Two plates, one above the other with 40 mm between them, each hold a ball bearing of the same vertical shaft, and the two seats must line up within a few hundredths of a millimetre. This part joins the plates and sets that alignment. Two are used, at diagonally opposite places 116 mm apart; two plain standoffs help to hold the plates but do not locate them. The upper plate is 4.76 mm thick and the lower 3.04 mm, each with a reamed 5.5 mm hole at the pillar's place and an M4 x 12 screw with a 0.8 mm washer from outside. When a visitor pushes the robot below, the plates shear against each other with about 310 N for each pillar. The yearly need is two.

Screws in clearance holes could let the plates shift by tenths, so the pillar itself has to locate them. Each end has a 5.48 mm spigot, which leaves 0.02 mm in the reamed hole. It is 2.5 mm long, shorter than the thinner plate, so the screw clamps the plate against the shoulder and not against the spigot's end. A 0.3 mm chamfer helps it in.

The body is 9.525 mm aluminium bar with 40 mm between shoulders. A shear of 310 N bends it by 310 x 20 = 6.2 N m at each end, about 75 MPa, which 6061-T6 takes easily. The hollow spigots could not carry that moment, so each screw must press its shoulder to the plate with at least 6.2 N m / 4.8 mm = 1.3 kN.

Both ends are tapped M4, 13 mm deep. The screws enter 9 to 11 mm, so they never bottom. Turning suits the part because the spigots and shoulders must be concentric and square.

CAD program (CadQuery, mm):

```python
"""Pilot pillar."""

import cadquery as cq

THIN = 9.525
SEAT_LEAD = 0.3
PITCH = {2: 0.4, 3: 0.5, 4: 0.7, 5: 0.8, 6: 1}
PILLAR_L = 40
PILOT_D = 5.5
PILOT_L = 2.5
PILOT_THREAD = 13
PILOT_FIT = PILOT_D - 0.02


def tapped_hole(d, thread):
    """A blind tapped hole, down from z = 0; the drill goes three pitches deeper."""
    core, deep = (d - PITCH[d]) / 2, thread + 3 * PITCH[d]
    return (
        cq.Workplane("XZ")
        .polyline([(0, 0), (d / 2, 0), (d / 2, -thread), (core, -thread), (core, -deep), (0, -deep - 0.6 * core)])
        .close()
        .revolve(360, (0, 0, 0), (0, 1, 0))
    )


hole = tapped_hole(4, PILOT_THREAD).translate((0, 0, PILLAR_L / 2 + PILOT_L))
pillar = (
    cq.Workplane("XY")
    .cylinder(PILLAR_L, THIN / 2)
    .union(cq.Workplane("XY").cylinder(PILLAR_L + 2 * PILOT_L, PILOT_FIT / 2))
    .faces("<Z or >Z")
    .edges()
    .chamfer(SEAT_LEAD)
    .cut(hole)
    .cut(hole.mirror("XY"))
)

result = pillar
```
